A cutting gantry runs on steel rails that lie on welded pads. This part holds one edge of the rail's foot down on its pad.

Measured from the rail's centre line and the pad's top:
- The foot's edge is at 50 mm. Its upper face is flat from 38 to 50 mm, 11 mm above the pad.
- The pad is 90 mm long and ends at 80 mm. It has an M10 thread at 65 mm.
- Moving guards pass 50 mm above the pad.

Loads and use:
- Followers can push the rail's head sideways with 1.3 kN, 140 mm up. If one pad takes it all, the foot lifts here with 1.9 kN.
- The rail must be free to shift slightly sideways while it is aligned.
- Sparks and grit fall on it.
- 840 a year.

The clip must press on the rail's foot, not just sit on the pad. So it is a small bridge: its nose laps 10 mm over the foot, and a heel 7 mm wide stands at the pad's outer edge. Between them the underside is relieved by 1 mm.

The bolt stands 20 mm from the middle of the nose and 11.5 mm from that of the heel. With 15 kN in the bolt, the nose gets 15 x 11.5 / 31.5 = 5.5 kN, against 1.9 kN of lift. At the nose's root the section is 50 x 9 mm, and 5,500 x 6 / 675 gives 49 N/mm². At the bolt hole it is 39 x 19 mm, and 5,500 x 20 / 2,350 gives 47. Both are easy for S235.

The step stands 1 mm off the foot's edge, which leaves room to align the rail.

I saw it 50 mm long from 40 x 20 mm flat bar, mill the step and relief from one side, drill 11 mm and blacken it.

The model, in build123d:

```python
"""Rail clip."""

from build123d import *

CLEAR = {3: 3.4, 4: 4.5, 5: 5.5, 6: 6.6, 8: 9, 10: 11, 12: 13.5}  # ISO 273 medium
PAD_W = 160
CLIP_L, CLIP_W, CLIP_H, CLIP_Y, CLIP_HEEL, CLIP_RELIEF = 50, 40, 20, 65, 7, 1
RAIL_FOOT = 100
RAIL_LIP = 11
FACING = {"+Z": (0, 0, 0), "-Z": (180, 0, 0), "+X": (0, 90, 0), "-X": (0, -90, 0), "+Y": (-90, 0, 0), "-Y": (90, 0, 0)}


def on(side, level, points=((0, 0),)):
    """Places on the face that looks toward side, each with its z out of that face."""
    return [Location({"X": (level, a, b), "Y": (a, level, b), "Z": (a, b, level)}[side[1]], FACING[side]) for a, b in points]


def block(x0, x1, y0, y1, z0, z1, mode=Mode.ADD):
    with Locations(((x0 + x1) / 2, (y0 + y1) / 2, (z0 + z1) / 2)):
        Box(abs(x1 - x0), abs(y1 - y0), abs(z1 - z0), mode=mode)


def holes(places, d, depth=None):
    with Locations(*places):
        Hole(d / 2, depth)


with BuildPart() as part:
    block(-CLIP_L / 2, CLIP_L / 2, PAD_W / 2 - CLIP_W, PAD_W / 2, 0, CLIP_H)
    block(-CLIP_L, CLIP_L, 0, RAIL_FOOT / 2 + 1, 0, RAIL_LIP, Mode.SUBTRACT)
    block(-CLIP_L, CLIP_L, 0, PAD_W / 2 - CLIP_HEEL, 0, CLIP_RELIEF, Mode.SUBTRACT)  # it bridges from its heel to the rail's foot
    holes(on("+Z", CLIP_H, [(0, CLIP_Y)]), CLEAR[10])

result = part.part
```
